A pool cleaner's chassis, please. Datum: floor, centreline, midway between axles; y rearward, mm.

- Deck top z 72, between cover guides 142.5 apart.
- Axles: 4 mm pegs x ±64.5/±45, y ±105; screws x ±57, y ±99/±111.
- Shaft bearings (geared to front wheels): 10 × 22.5 openings, pegs x ±63, y −67.9/−15.9; screws x ±62, y −59.9/−23.9.
- Turbine (19 × 81 opening) at (−42, −41.9); cover screws (−24.5, −69.9), (−24.5, −13.9), (−59.5, −77.4). Shield screws (0, −58.9), (40, −58.9).
- Cover screws ST4.8: x ±58, y −153/164, clamping z 69–100.
- Mast Ø21, y 98: spigot Ø20, screws x ±20.5, M4 lug hole y 77, z 203 (mast's lug fills x ±1.5). Side pull: 24 Nm at deck.
- Debris tube: y 32, z 28.3–224.5, bore 60 minimum. Jet necks Ø11 enter from below to z 44, at 30° and 150°. Bag hooks need two Ø7 posts, along ±x, z 216, out to radius 41; valve rim Ø69.

Other screws ST4.2. Chlorine, sun; no trapped air. 40,000 yearly.

Axles and shaft bearings must keep their distance, so one ASA moulding carries them all. ASA stands the sun. Each piece gets a 4.05 mm round hole and a slot, which locate it without the two pegs fighting each other.

The deck is 3 mm thick, stiffened by a skirt 11 mm deep and cross ribs of 2.2. The rear ribs would hold air under water, so six 12 mm holes vent their bays.

The debris tube is moulded in one with the deck. Its bore narrows from 65.4 mm at the bottom to 62 at the top, so the core pulls out downward. The jet slots are open at the bottom, and the jets slide in from there. Rim and bayonet posts belong to the same piece.

The mast's 24 Nm would bend it at the foot. A saddle on the tube at z 184, 112 mm above the deck, takes it as about 215 N instead, and a lug on it takes the mast's bolt.

The model, in CadQuery:

```python
"""Frame."""

from math import radians, sqrt, tan
import cadquery as cq

SIDES = (1, -1)
PILOT, CLEAR, BOSS_D = 3.3, 4.6, 9  # for ST4.2 screws
DOWEL_D, DOWEL_PLAY = 4, 0.05  # moulded pegs that set axles and shaft bearings on the deck
AXLE_Y = 105
MODULE = 1.25
PINION_TEETH = 7
RING_TEETH = 108
SHAFT_Y = -AXLE_Y + MODULE * (RING_TEETH - PINION_TEETH) / 2
SHAFT_RACE_D = 21
TURBINE_X = -42
DRUM_R, DRUM_W, DRUM_SCREWS = 43, 24, [(17.5, -28), (17.5, 28), (-17.5, -35.5)]
PILLOW_X = 62
PILLOW_W = 9
PILLOW_PITCH = 36
PILLOW_DOWELS = [(1, -26), (1, 26)]
SHIELD_X = 20
SHIELD_SCREWS = [(-20, -17), (20, -17)]
PAD_X = 57
PAD_PITCH = 12
PAD_DOWELS = (64.5, 45)
COVER_SCREWS = [(s * 58, y) for s in SIDES for y in (-153, 164)]
BELL_Z = 28
DECK_Z, DECK_T, DECK_X, DECK_FALL, SKIRT, PILLAR_Z = 72, 3, 71, 0.6, 11, 100
UNDER_DECK = DECK_Z - DECK_T
DECK_VENTS = [(s * x, y) for s in SIDES for x, y in ((52, 53), (34, 84), (28, 129))]  # they let the air out from between the rear ribs
TUBE_Y, TUBE_D, TUBE_BORE, TUBE_TOP = 32, 67.5, 62, 224.5
BEAD_R, BEAD_H = TUBE_D / 2 + 0.8, 2  # the tube's rim, which holds the debris valve
POST_D, POST_Z, POST_R, RIBS = 7, 216, 41, 8
LUG_Y, LUG_Z, LUG_T, SADDLE_Y, SADDLE_Z = 77, 203, 3, 93, 184
MAST_Y = 98
MAST_D = 21
SPIGOT_D = 20
JET_Z = 44
MANIFOLD_SCREWS = [(s * 20.5, 0) for s in SIDES]  # they clamp the mast's flange, the deck and the manifold together
VENTURI_TURN = 30
VENTURI_NECK = 11


def slope(degrees):
    return tan(radians(degrees))


def pins(points, z, d, length, draft=0.5):
    """Round bosses or core pins, d across at their root at height z; a negative length points down."""
    way = cq.Vector(0, 0, 1 if length > 0 else -1)
    cone = cq.Solid.makeCone(d / 2, d / 2 - abs(length) * slope(draft), abs(length), cq.Vector(0, 0, 0), way)
    return cq.Workplane("XY", origin=(0, 0, z)).pushPoints(points).eachpoint(lambda loc: cone.moved(loc), True)


def rounded(width, height, radius):
    return cq.Sketch().rect(width, height).vertices().fillet(radius)


DECK_SCREWS = {
    "axle": [(s * PAD_X, y + k * PAD_PITCH / 2) for s in SIDES for y in (-AXLE_Y, AXLE_Y) for k in SIDES],
    "pillow": [(s * PILLOW_X, SHAFT_Y + k * PILLOW_PITCH / 2) for s in SIDES for k in SIDES],
    "drum": [(TURBINE_X + x, SHAFT_Y + y) for x, y in DRUM_SCREWS],
    "shield": [(SHIELD_X + x, SHAFT_Y + y) for x, y in SHIELD_SCREWS]}
DECK_DOWELS = [*([(s * x, y) for x in PAD_DOWELS] for s in SIDES for y in (-AXLE_Y, AXLE_Y)),
               *([(s * (PILLOW_X + x), SHAFT_Y + y) for x, y in PILLOW_DOWELS] for s in SIDES)]  # a round hole and a slot for each piece


def deck_fall():
    # Beside the vacuum tube the deck falls a little to both sides, as draft for the mould's slides
    front, rear = TUBE_Y - 38.5, SADDLE_Y + 0.5
    length, height, reach = rear - front, 10, 120
    spread = 2 * reach * slope(DECK_FALL)
    return (cq.Workplane("YZ", origin=(0, (front + rear) / 2, DECK_Z + height / 2))
            .rect(length, height)
            .workplane(offset=reach).rect(length + spread, height + spread)
            .loft(ruled=True))


def mast_seat():
    # The hollow of the saddle in which the mast lies
    return pins([(0, MAST_Y)], UNDER_DECK, MAST_D + 0.4 - 2 * (SADDLE_Z - UNDER_DECK) * slope(0.5), 170, -0.5)


screws, height = sum(DECK_SCREWS.values(), []), TUBE_TOP - UNDER_DECK

# deck
right = [(DECK_X, -161), (48, -161), (38, -146)], [(38, 140), (48, 171), (DECK_X, 171)]
left = [(-x, y) for x, y in right[0][::-1] + right[1][::-1]]
deck = (cq.Workplane("XY", origin=(0, 0, UNDER_DECK))
        .polyline(right[0] + left + right[1]).close().extrude(DECK_T)
        .edges("|Z exc (<X or >X)").fillet(4)
        .edges("|Z and (<X or >X)").fillet(6))

# skirt and cross ribs
grow = SKIRT * slope(1)
hollow = (cq.Workplane("XY", origin=(0, 0, UNDER_DECK - SKIRT))
          .placeSketch(rounded(2 * DECK_X - 5 + 2 * grow, 273 + 2 * grow, 3.5 + grow))
          .extrude(SKIRT + 1, taper=1))
skirt = (cq.Workplane("XY", origin=(0, 0, UNDER_DECK))
         .placeSketch(rounded(2 * DECK_X, 278, 6))
         .extrude(-SKIRT, taper=1)
         .cut(hollow))
cross_ribs = (cq.Workplane("XY", origin=(0, 0, UNDER_DECK))
              .pushPoints([(0, -AXLE_Y + 16), (0, TUBE_Y), (0, 74), (0, AXLE_Y + 16)])
              .rect(2 * DECK_X - 2, 2.2)
              .extrude(-SKIRT, taper=1))

body = (deck.union(skirt).union(cross_ribs)
        .union(pins(screws, DECK_Z, BOSS_D, -13))
        .union(pins([(0, TUBE_Y)], DECK_Z, TUBE_D + 4.5, -(DECK_Z - BELL_Z - 0.3)))
        .cut(deck_fall())
        .cut(deck_fall().mirror("YZ")))

# vacuum tube
bead = (cq.Workplane("XY", origin=(0, TUBE_Y, TUBE_TOP - BEAD_H))
        .circle(BEAD_R).extrude(BEAD_H)
        .faces(">Z").edges().fillet(0.6))
tube_ribs = (cq.Workplane("XY", origin=(0, TUBE_Y, 168 - 78 / 2))
             .polarArray(TUBE_D / 2, 90 + 360 / RIBS, 360 - 720 / RIBS, RIBS - 1)
             .polygon(4, 2.6 * sqrt(2))
             .extrude(78))
posts = (cq.Workplane("YZ", origin=(0, TUBE_Y, POST_Z))
         .circle(POST_D / 2).extrude(POST_R, both=True))  # bayonet posts, in one with the tube
catch = (cq.Workplane("XY", origin=(0, TUBE_Y - 35, POST_Z + 0.5))
         .box(4, 6, 7)
         .edges("|X and <Y").fillet(1))
body = (body.union(pins([(0, TUBE_Y)], UNDER_DECK, TUBE_D + 2 * height * slope(0.5), height))
        .union(bead).union(tube_ribs).union(posts).union(catch))

# lug for the mast's bolt
lug = (cq.Workplane("XY", origin=(-1.5 * LUG_T, LUG_Y - 15, SADDLE_Z))
       .box(LUG_T, 22, LUG_Z + 8 - SADDLE_Z, centered=False)
       .edges("|X and >Y and >Z").fillet(3))

# saddle that takes the mast's side loads
saddle = (cq.Workplane("YZ", origin=(0, SADDLE_Y - 35 / 2, SADDLE_Z))
          .rect(35, 3.4)
          .extrude(18, both=True, taper=DECK_FALL))

body = (body.union(lug).union(saddle)
        .cut(mast_seat())
        .union(pins(COVER_SCREWS, DECK_Z, 11.5, PILLAR_Z - DECK_Z))
        .cut(pins([(0, TUBE_Y)], BELL_Z, TUBE_BORE + 2 * (TUBE_TOP - BELL_Z) * slope(0.5), TUBE_TOP - BELL_Z)))

# slots for the jets
w = VENTURI_NECK / 2 + 0.3
jet_slot = (cq.Workplane("YZ", origin=(34 - 6, 0, 0))
            .polyline([(-w - 0.4, -20), (w + 0.4, -20), (w, w), (-w, w)]).close()
            .extrude(12)
            .edges("|X and >Z").fillet(w - 0.3))
for turn in (VENTURI_TURN, 180 - VENTURI_TURN):
    body = body.cut(jet_slot.rotate((0, 0, 0), (0, 0, 1), turn).translate((0, TUBE_Y, JET_Z)))

# screw holes
body = (body.cut(pins(screws, DECK_Z - 13, PILOT + 0.15, 13))
        .cut(pins(COVER_SCREWS, PILLAR_Z, 5.8, -32))
        .cut(cq.Workplane("YZ", origin=(0, LUG_Y, LUG_Z)).circle(4.5 / 2).extrude(-10)))

# openings for turbine, shaft bearings, dowels and mast, and drain and vent holes
turbine_opening = (cq.Workplane("XY", origin=(TURBINE_X, SHAFT_Y, UNDER_DECK))
                   .placeSketch(rounded(DRUM_W - 5, 2 * DRUM_R - 5, 2))
                   .extrude(DECK_T))
openings = (cq.Workplane("XY", origin=(0, 0, UNDER_DECK))
            .pushPoints([(s * PILLOW_X, SHAFT_Y) for s in SIDES]).rect(PILLOW_W + 1, SHAFT_RACE_D + 1.5)
            .pushPoints([(0, MAST_Y)]).circle(SPIGOT_D / 2 + 0.2)
            .pushPoints([(x, MAST_Y + y) for x, y in MANIFOLD_SCREWS]).circle(CLEAR / 2)
            .pushPoints([(x, -114 + y) for x in (-28, 0, 28) for y in (-11, 11)]).circle(6)
            .pushPoints([(52, -8), (18, -22), (0, -76), (36, -76), *DECK_VENTS]).circle(6))
for hole, slot in DECK_DOWELS:
    openings = (openings
                .pushPoints([hole]).circle((DOWEL_D + DOWEL_PLAY) / 2)
                .pushPoints([slot]).slot2D(DOWEL_D + 1, DOWEL_D + DOWEL_PLAY, 90 * (hole[0] == slot[0])))

result = body.cut(turbine_opening).cut(openings.extrude(DECK_T))
```
